A small servo tilts a drone's camera through one pair of gears. Wanted: 100,000 a year of the gear on the servo.
- Mating gear: a nylon sector of a 25-tooth wheel, module 0.8, 20° pressure angle, 2 mm wide, axis 18 mm from the servo's.
- Servo output: 3 mm round with two flats 2.2 mm apart, 1.9 mm long above its shoulder. A 1.4 mm screw with a 4.6 mm flange goes into its end.
- With the camera level, the flats face the sector, and one sector tooth points straight at the servo's axis.
- Stall torque 20 mN m; the camera's 90° pass in either direction.
- No lubricant, dry air, 0 to 35 °C.

An 18 mm centre distance at module 0.8 means 45 teeth in all, so this gear has 20. The servo then turns 112.5° for the camera's 90°.

At stall the teeth carry 20 mN m / 8 mm = 2.5 N. With a form factor of 0.32 that is 2.5 / (2 × 0.8 × 0.32) = 5 MPa, so plastic is ample. Moulded acetal runs dry against nylon. The teeth are thinned a little, for 0.1 mm of backlash in the pair.

The bore follows the output's flats with 0.1 mm of play. A tooth gap lies square to the flats and receives the sector's tooth. Since 20 is even, the gear fits either way round on the flats. It is 2 mm thick, 0.1 mm more than the output is long, so the screw's flange clamps it. A ring-shaped recess 0.8 mm deep thins the web between hub and rim.

The part in build123d (millimetres):

```python
"""Tilt pinion."""

import math
from build123d import *

GEAR_MODULE = 0.8
PINION_TEETH = 20
BACKLASH = 0.1
GEAR_W = 2
SPLINE_D, SPLINE_FLATS, GEAR_FIT = 3, 2.2, 0.1  # the servo's output; each gear slips on with this play, and stands as far proud for its screw to clamp


def polar(radius, degrees, at=(0, 0)):
    return at[0] + radius * math.cos(math.radians(degrees)), at[1] + radius * math.sin(math.radians(degrees))


def keyed(d, flats, play=0):
    """A round with two flats, which drives a gear."""
    with BuildSketch() as section:
        Circle((d + play) / 2)
        Rectangle(2 * d, flats + play, mode=Mode.INTERSECT)
    return section.sketch


def tooth(teeth):
    """One involute tooth on +x, with a foot inside the root circle."""
    pitch = GEAR_MODULE * teeth / 2
    base, root, tip = pitch * math.cos(math.radians(20)), pitch - 1.25 * GEAR_MODULE, pitch + GEAR_MODULE
    involute = lambda r: math.tan(angle := math.acos(base / r)) - angle
    half = lambda r: math.degrees((math.pi * GEAR_MODULE - BACKLASH) / (4 * pitch) + involute(pitch) - involute(r))
    radii = [base + (tip - base) * (k / 4) ** 1.5 for k in range(5)]
    with BuildSketch() as sketch:
        with BuildLine():
            for s in (1, -1):
                Spline([polar(r, s * half(r)) for r in radii])
            Line(polar(tip, half(tip)), polar(tip, -half(tip)))
            Polyline(*(polar(r, s * (half(base) + flare)) for r, s, flare in ((base, 1, 0), (root - 0.3, 1, 1), (root - 0.3, -1, 1), (base, -1, 0))))
        make_face()
    return sketch.sketch


with BuildPart() as pinion:
    with BuildSketch():
        Circle(GEAR_MODULE * (PINION_TEETH / 2 - 1.25))
        with PolarLocations(0, PINION_TEETH, 180 / PINION_TEETH):
            add(tooth(PINION_TEETH))
        add(keyed(SPLINE_D, SPLINE_FLATS, GEAR_FIT), mode=Mode.SUBTRACT)
    extrude(amount=GEAR_W)
    with BuildSketch(Plane.XY.offset(GEAR_W)):
        Circle(5.6)
        Circle(2.8, mode=Mode.SUBTRACT)
    extrude(amount=-0.8, mode=Mode.SUBTRACT)

result = pinion.part
```
